Each arm of a six-armed drone is tied to its two neighbours by braces. This part joins both braces to the arm. The datum is the point where the braces' axes meet the arm's axis; x points outward.

- The arm is a 55 mm tube with a 5.2 mm hole in its underside at x = 0, for an M5 locating screw.
- The braces leave level, at 120 degrees to x on either side.
- Each brace ends in a round fork, 34 mm in diameter, with an upright M6 bolt, 58 mm from the datum. The fork's opening is 14.2 mm high and ends 12 mm beyond the bolt.
- From x = −150 to +90 mm the tube is free.
- The part goes on over the tube's end and may not be bonded.
- Load: about 500 N along a brace, push or pull, when someone walks into a rotor.

The job runs to 300 a year, for use in all weathers.

Seen along the arm, the part is a ring with two flat wings. That section does not change, so I extrude it in 6061, saw it to 122 mm, bore it and mill the wings' outline.

The ring is 63 mm outside and bored 55.1 mm to slide on. One wing is slit through to the bore, and two M5 screws behind the brace bolt pinch the ring tight. An M5 screw through the bottom stands in the tube's hole, so the collar can neither slide nor turn.

The wings are 14 mm thick and fill the forks with 0.2 mm of play. Their tips end 10 mm beyond the bolts, 2 mm short of the ends of the forks' openings. Behind the tip, though, the wing's edge runs on along the arm, and at the fork's edge, 17 mm off the brace's axis, only 0.8 mm is free. With tips 1 mm longer, the edge would reach 0.14 mm past the opening's end there, and only the bolt's 0.3 mm of play in its hole would let the fork go on. At 500 N an M6 bolt presses on 6 × 12.5 mm in the slit wing with 7 MPa. The body reaches from x = −110 to +12 mm, so most of its grip lies inward of the braces, where the pinch screws have room.

CAD program (CadQuery, mm):

```python
"""Brace collar. Origin where the two braces' axes meet the arm's."""

import math
import cadquery as cq


def sin(degrees):
    return math.sin(math.radians(degrees))


def cos(degrees):
    return math.cos(math.radians(degrees))


CLEAR = {3: 3.4, 4: 4.5, 5: 5.5, 6: 6.6, 8: 9.0}
SLIDE = 0.1  # on the diameter of a clamp's bore, before it is pinched
SLIT = 1.5
ARM_D = 55
BRACE_ANGLE = 120  # from the arm's outward direction
COLLAR_FROM, COLLAR_TO, COLLAR_D = -110, 12, 63  # from the node
WING_T, WING_SLIT_Z, WING_FILLET, WING_CORNER = 14, 1.5, 2, 5
WING_BOLT, WING_TIP, WING_HALF = 58, 68, 15  # along and across the brace
WING_HEEL, WING_FOOT = (COLLAR_FROM + 12, 52), COLLAR_D / 2 + WING_FILLET
COLLAR_PINCH = [(-88, 38), (-62, 38)]


def turned(points, *angles):
    """Points of the plane, repeated at each angle about the origin."""
    return [(x * cos(a) - y * sin(a), x * sin(a) + y * cos(a)) for a in angles for x, y in points]


WING_HOLES = turned([(WING_BOLT, 0)], BRACE_ANGLE, -BRACE_ANGLE)
WING_TIPS = turned([(WING_TIP, -WING_HALF), (WING_TIP, WING_HALF)], BRACE_ANGLE)


def collar_body(bore):
    length = COLLAR_TO - COLLAR_FROM
    start = cq.Workplane("YZ", origin=(COLLAR_FROM, 0, 0))
    wings = start.rect(2 * math.ceil(WING_TIPS[0][1]), WING_T).extrude(length)
    return (
        start.circle(COLLAR_D / 2).extrude(length)
        .union(wings)
        .edges("|X").filter(lambda e: abs(e.Center().y) < COLLAR_D / 2).fillet(WING_FILLET)
        .cut(start.circle(bore / 2).extrude(length))
    )


def collar_plan():
    half = [(COLLAR_TO, WING_FOOT), (COLLAR_TO - 14, WING_FOOT), *WING_TIPS, WING_HEEL, (COLLAR_FROM, WING_FOOT)]
    return (
        cq.Workplane("XY", origin=(0, 0, -COLLAR_D))
        .polyline(half + [(x, -y) for x, y in reversed(half)]).close()
        .extrude(2 * COLLAR_D)
        .edges("|Z").filter(lambda e: COLLAR_FROM + 0.01 < e.Center().x < COLLAR_TO - 0.01)
        .fillet(WING_CORNER)
    )


slit = cq.Workplane("XY").box(-2 * COLLAR_FROM, 2 * COLLAR_D, SLIT).translate((0, COLLAR_D, WING_SLIT_Z))

collar = (
    collar_body(ARM_D + SLIDE)
    .intersect(collar_plan())
    .cut(slit)
    .copyWorkplane(cq.Workplane("XY", origin=(0, 0, WING_T / 2)))
    .pushPoints(WING_HOLES).hole(CLEAR[6], WING_T)
    .pushPoints(COLLAR_PINCH).cboreHole(5, CLEAR[5], WING_T / 2 - WING_SLIT_Z, WING_T)
    .copyWorkplane(cq.Workplane("XY"))
    .pushPoints([(0, 0)]).hole(5, COLLAR_D)  # locating screw
)

result = collar
```
